A wheel's fixed shaft, 15 mm in diameter with two flats 12 mm apart, lies across a suspension arm 20 mm wide and must be held down so that the motor's 12 N m peak torque cannot turn it. Its upper flat stands 0.5 mm above the arm's top. Two M6 threads in the arm lie 15 mm either side of the shaft's axis, and a damper, which tilts a little as the arm swings, begins 27.5 mm from that axis. The same piece must also hold a steel bar, 10 wide and 5 thick, that stands 0.5 mm proud between threads at the same spacing. The robot needs four, which makes 4,800 a year.

Because the shaft stands 0.5 mm proud, a plain flat bar across it clamps on the flat and never touches the arm, and it does the same on the steel bar. I cut it by laser from 8 mm 6061-T6 plate and drill the two 6.6 mm holes in a jig.

The flat is 9 mm wide. To keep it in full contact at 12 N m, the clamp must press with about 4 kN. Over the 30 mm between the screws that bends it with 25.5 N m, and the 20 x 8 section sees 120 MPa, less than half of the alloy's yield strength.

The clamp never touches the arm, so the screws' whole pull bends it, and their torque must be limited. At 7 N m each, usual for a stainless M6 screw, the two would press with nearly 12 kN and bend the clamp for good, at 350 MPa. Tighten each to 3.5 N m, with threadlocker. The two then press with about 5.8 kN; if that scatters by 30% either way, it stays between 4.1 and 7.6 kN, and the stress stays below 230 MPa.

It is as wide as the arm, 20 mm, and 48 mm long. That gives the screw heads a full seat and leaves 3.5 mm in which the damper can tilt. The corners are rounded by 4 mm.

The model, in CadQuery:

```python
"""Shaft clamp."""

import cadquery as cq

ARM_W = 20
CLAMP_T = 8
CLAMP_SCREW_Y = 15
CLEARANCE = {2.5: 2.9, 3: 3.4, 3.5: 4, 4: 4.5, 5: 5.5, 6: 6.6}
CLAMP_L = 2 * CLAMP_SCREW_Y + 18


def make_shaft_clamp():
    return (
        cq.Workplane("XY")
        .box(ARM_W, CLAMP_L, CLAMP_T, centered=(True, True, False))
        .edges("|Z")
        .fillet(4)
        .faces(">Z")
        .workplane(origin=(0, 0, CLAMP_T))
        .pushPoints([(0, CLAMP_SCREW_Y), (0, -CLAMP_SCREW_Y)])
        .hole(CLEARANCE[6])
    )


result = make_shaft_clamp()
```
